Please design the ring between the last joint of a 3 kg robot arm and its tool flange. Measure from the joint's seam face toward the tool. Angles run anticlockwise, seen from the joint.

- Joint: a flange Ø62 h7 enters 9 mm. It has twelve radial M3 threads at 4.3, the first at 15°, and Ø3 pins on Ø55 at 90°, 210° and 300°.
- Tool flange: meets your end face at 34, with a recess Ø70, 2 deep. Eight M3 screws on Ø54, the first at 22.5°; one Ø3 dowel on Ø60 at 0°.
- A translucent ring, Ø70 inside and 4 wide, fills 28 to 32. Lamps shine out to it at 45°, 135°, 225° and 300°.
- An M8x1 socket at 180° and an M8x1 push button at 90°, heads up to 12 mm, bodies 7 mm long.
- A Ø47 circuit board goes in from the tool end.

The joint gives 10 N m, at most 36. IP54, bare metal look, 500 a year.

Nearly every surface is round about one axis, so the collar is turned from 6061, with the fittings' seats and the holes added by milling and drilling. It stays bare, which gives the metal look.

The bore is Ø48, just enough for the board. The body is Ø76 with a narrow bead of Ø78 behind the radial screws, as a shoulder for a band that covers them. That leaves a 14 mm wall, deep enough for M8 threads. Spot faces of 13 mm, 3 mm deep, give socket and button flat, sealed seats.

At the tool end a pilot of Ø69.9 runs for 6 mm. It carries the light ring and centres the flange with 0.05 mm a side. Four Ø3 holes bring light pipes out under the ring. The one at 300° passes the nearest flange screw with only 0.5 mm of metal, so it is drilled in the jig.

At the joint, Ø3.1 pin holes accept any flange.

The part in build123d (millimetres):

```python
"""Tool collar. The joint's seam face is at z = 0, and the tool lies toward -z."""

import math
from collections import namedtuple
from build123d import *

PILOT = 0.05
EDGE = 0.3
LEAD_IN = 0.6
PITCH = {2: 0.4, 2.5: 0.45, 3: 0.5, 4: 0.7, 5: 0.8, 6: 1, 8: 1, 12: 1, 20: 0.5, 25: 0.5, 30: 1, 45: 1}
CLEARANCE = {2.5: 2.9, 3: 3.4, 4: 4.5, 5: 5.5, 6: 6.6}
COUNTERSINK = 7.3
DOWEL, DOWEL_LENGTH, DOWEL_PLAY = 3, 8, 0.1  # the play lets any output flange's pins enter any link
REAM_STOCK, REAM_RUN = 0.2, 0.6  # a reamed hole is drilled smaller and deeper by these
CAP_HEIGHT = 7
SOCKET_DEPTH = 9
LINK_SCREW_Z = -4.3
BAND_THICKNESS = 1
BEARING_Z, BEARING_WIDTH = 3, 10
BEARING_END = BEARING_Z + BEARING_WIDTH
NUT_HEIGHT = 3
FLEX_Z = BEARING_END + NUT_HEIGHT
THIN_WIDTH = 4
PRELOAD_HEIGHT = 1
GLAND_DEPTH, GLAND_WIDTH = 0.75, 1.5  # of the gear's O-rings, in cords
ADAPTER_THICKNESS = 5.5
MOTOR_WALL = 1.5
COVER_PILOT = 1.5
COVER_LIP = 1.2
COVER_THICKNESS = 5
RETAINER_Z = COVER_LIP + THIN_WIDTH
BRAKE_ROOM = 10
PILLAR_HEIGHT = 6
TALL_PILLAR = 7
READER_THICKNESS = 1
DISC_THICKNESS = 1
DISC_GAP = 1.4
ENCODER_COLLAR_HEIGHT = 4.4
DISC_SEAT = COVER_THICKNESS + PILLAR_HEIGHT - DISC_GAP - DISC_THICKNESS - RETAINER_Z  # above the rear bearing


class JointSize:
    """The sizes of one joint module and its housing."""

    def __init__(self, **sizes):
        vars(self).update(sizes)
        self.end = self.length - CAP_HEIGHT
        self.branch = self.radius - 1
        self.rebate = self.branch - BAND_THICKNESS
        self.spigot = self.branch - self.tube_wall
        self.spigot_bore = self.spigot - self.wall - 1
        self.skirt = self.radius - 2.5
        self.bolt_circle = self.nose = self.radius - 5.5
        self.throat = self.radius - 8.25
        self.o_ring = 2 * self.throat + 0.5
        self.socket = self.radius - 9
        self.dowel_at = self.socket - 3.5
        self.passage = self.socket - 7
        self.relief = self.rollers + 2
        self.nut = self.rollers - 2.5
        self.cup_room = self.teeth + 1
        self.barrel = self.spline + 1.5
        self.spline_z = FLEX_Z + self.cup_length
        self.motor_z = self.spline_z + self.spline_width
        self.spline_pilot = self.spline_width / 2 - 0.5
        self.adapter_end = self.motor_z + ADAPTER_THICKNESS
        self.shaft_z = self.motor_z - 1.8
        self.seal_z = self.motor_z + 0.7
        self.gland, self.gland_width = GLAND_DEPTH * self.cord, GLAND_WIDTH * self.cord
        self.bearing_ring = self.relief + 0.5
        self.nose_ring = self.motor_nose - 0.9
        self.nose_ring_z = self.seal_z + 2.3
        self.preload_z = self.seal_z + THIN_WIDTH + 1
        self.front_z = self.preload_z + PRELOAD_HEIGHT
        self.collar_z = self.front_z + THIN_WIDTH
        self.stack_z = self.motor_z + 12.5
        self.rotor_z = self.stack_z - 0.5
        self.winding_floor = self.stack_z - self.overhang - 1
        self.front_boss = self.front_bore + 1.5
        self.web = self.front_bore - 1.5
        self.hub_z = self.stack_z + self.stack + 0.5
        self.lead_z = self.hub_z + 1.7
        self.cover_z = self.hub_z + BRAKE_ROOM
        self.rear_z = self.cover_z + COVER_LIP
        self.retainer_z = self.cover_z + RETAINER_Z
        self.shaft_end = self.retainer_z + DISC_SEAT - 0.2
        self.motor_end = self.cover_z + COVER_PILOT
        self.deck = self.cover_z + COVER_THICKNESS
        self.motor_wall = self.stator + MOTOR_WALL
        self.motor_circle = self.stator + 3.25
        self.motor_flange = self.stator + 6.25
        self.post_at = self.stator - 2.5
        self.reader_z = self.deck + PILLAR_HEIGHT
        self.disc_z = self.reader_z + READER_THICKNESS + DISC_GAP
        self.tube_end = self.disc_z + ENCODER_COLLAR_HEIGHT - 0.2
        self.board_z = self.reader_z + READER_THICKNESS + TALL_PILLAR
        self.tube_seat = self.tube - 0.5
        self.tube_bore = self.tube - 1.5
        self.tube_seal = self.tube + 2
        self.boss_bore = self.tube + 1


WRIST = JointSize(
    name="14", radius=40, length=110, branch_z=52, branch_x=50, wall=3.2, tube_wall=2, module_holes=8, link_screws=12, link_pins=(90, 210, 300),
    journal=15, rollers=21, seat=27.5, cord=0.8, spline_ring=19, motor_nose=17.9, grease="5.5 g of SK-2",
    teeth=17.8, spline=25, spline_width=6, spline_circle=22, spline_screws=8, spline_screw_length=14,
    cup_length=18.5, boss=11.5, boss_thickness=3, boss_circle=8.5, boss_screws=6, boss_thread=4, boss_screw_length=12, pin_circle=9.25,
    stator=25, stator_bore=17.5, stack=8, overhang=4, rotor_bore=13, motor_screw_length=35, motor_screw_sunk=0,
    front_seat=12.5, front_bore=16, cam_circle=9.25, tube=4.5, ratio=100, rated=10, peak=36, amps=2.5)
COLLAR_RADIUS, COLLAR_END, COLLAR_PILOT = 38, -34, 35
LIGHT_Z = -32
LIGHT_WIDTH = 4
LIGHT_PIPE = 3
LAMP_ANGLES = (45, 135, 225, 300)
FITTING_Z = -19
FITTING_FACE = 35
TOOL_SOCKET_ANGLE = 180
BUTTON_ANGLE = 90
FLANGE_CIRCLE = 27
Holes = namedtuple("Holes", "name r angles z way d depth thread thread_depth bore bore_depth sink ream", defaults=(0, 0, 0, 0, 0, False))


def spaced(count, first=0):
    return [first + 360 * k / count for k in range(count)]


def tapped(name, r, angles, z, way, thread, depth, pitch=None, **more):
    pitch = pitch or PITCH[thread]
    return Holes(name, r, angles, z, way, thread - pitch, depth + 3 * pitch, thread, depth, **more)


def mouths(holes, sunk=0):
    """Where each hole begins, with z pointing out of it."""
    out = {1: Rot(180, 0, 0), -1: Rot(0, 0, 0), 0: Rot(0, 90, 0)}[holes.way]
    return [Rot(0, 0, angle) * Pos(holes.r, 0, holes.z) * out * Pos(0, 0, -sunk) for angle in holes.angles]


DOWN = (Align.CENTER, Align.CENTER, Align.MAX)


def drill(*patterns, at=Location()):
    for holes in patterns:
        above = 0 if holes.way else 0.1
        with Locations([at * mouth for mouth in mouths(holes, -above)]):
            for diameter, depth in ((holes.d, holes.depth), (holes.thread, holes.thread_depth), (holes.bore, holes.bore_depth), (holes.ream * round(holes.d - REAM_STOCK, 1), holes.depth + REAM_RUN)):
                if diameter:
                    Cylinder(diameter / 2, depth + above, align=DOWN, mode=Mode.SUBTRACT)
            if holes.sink:
                Cone(0, holes.sink / 2 + above, holes.sink / 2 + above, align=DOWN, mode=Mode.SUBTRACT)


def corners(profile):
    """A closed profile of (r, z), (r, z, chamfer) or (r, z, -round) as (r, z, radius of the arc that ends there)."""
    points = []
    for before, here, after in zip(profile[-1:] + profile[:-1], profile, profile[1:] + profile[:1]):
        if len(here) == 2:
            points.append((*here, 0))
            continue
        for other, arc in ((before, 0), (after, max(-here[2], 0))):
            share = abs(here[2]) / math.dist(other[:2], here[:2])
            points.append((here[0] + (other[0] - here[0]) * share, here[1] + (other[1] - here[1]) * share, arc))
    return points


def half_section(profile):
    points = corners(profile)
    with BuildSketch(Plane.XZ) as sketch:
        with BuildLine():
            for a, b in zip(points, points[1:] + points[:1]):
                RadiusArc(a[:2], b[:2], -b[2]) if b[2] else Line(a[:2], b[:2])
        make_face()
    return sketch.sketch


def socket_holes(j):
    """The screws, tightened to 2 N m, clamp the flange's rim and hold it by their cones. The hardened pins clock the link, one way only, and back the screws up in a crash."""
    return (Holes("link screws", j.rebate, spaced(j.link_screws, 180 / j.link_screws), LINK_SCREW_Z, 0, CLEARANCE[3], 9, sink=COUNTERSINK),
            Holes("link pins", j.dowel_at, j.link_pins, -SOCKET_DEPTH, -1, DOWEL + DOWEL_PLAY, DOWEL_LENGTH / 2, ream=True))


def tool_collar_profile():
    light = LIGHT_Z + LIGHT_WIDTH
    return [(WRIST.passage, COLLAR_END, EDGE), (COLLAR_PILOT - PILOT, COLLAR_END, EDGE), (COLLAR_PILOT - PILOT, light), (COLLAR_RADIUS, light), (COLLAR_RADIUS, -SOCKET_DEPTH - 3),
            (WRIST.branch, -SOCKET_DEPTH - 2), (WRIST.branch, -SOCKET_DEPTH), (WRIST.rebate, -SOCKET_DEPTH), (WRIST.rebate, 0, EDGE), (WRIST.socket, 0, LEAD_IN),
            (WRIST.socket, -SOCKET_DEPTH), (WRIST.passage, -SOCKET_DEPTH, EDGE)]


def tool_collar_holes():
    wall = COLLAR_RADIUS - WRIST.passage + 2.5
    return (tapped("flange screws", FLANGE_CIRCLE, spaced(8, 22.5), COLLAR_END, 1, 3, 7),
            tapped("socket and button", COLLAR_RADIUS, (TOOL_SOCKET_ANGLE, BUTTON_ANGLE), FITTING_Z, 0, 8, wall, bore=13, bore_depth=COLLAR_RADIUS - FITTING_FACE),
            Holes("light pipes", COLLAR_PILOT, LAMP_ANGLES, LIGHT_Z + LIGHT_WIDTH - 1.7, 0, LIGHT_PIPE, wall - 4),
            Holes("flange dowel", FLANGE_CIRCLE + 3, [0], COLLAR_END, 1, DOWEL, DOWEL_LENGTH / 2, ream=True))


with BuildPart() as collar:
    revolve(half_section(tool_collar_profile()), Axis.Z)
    drill(*socket_holes(WRIST), *tool_collar_holes())

result = collar.part
```
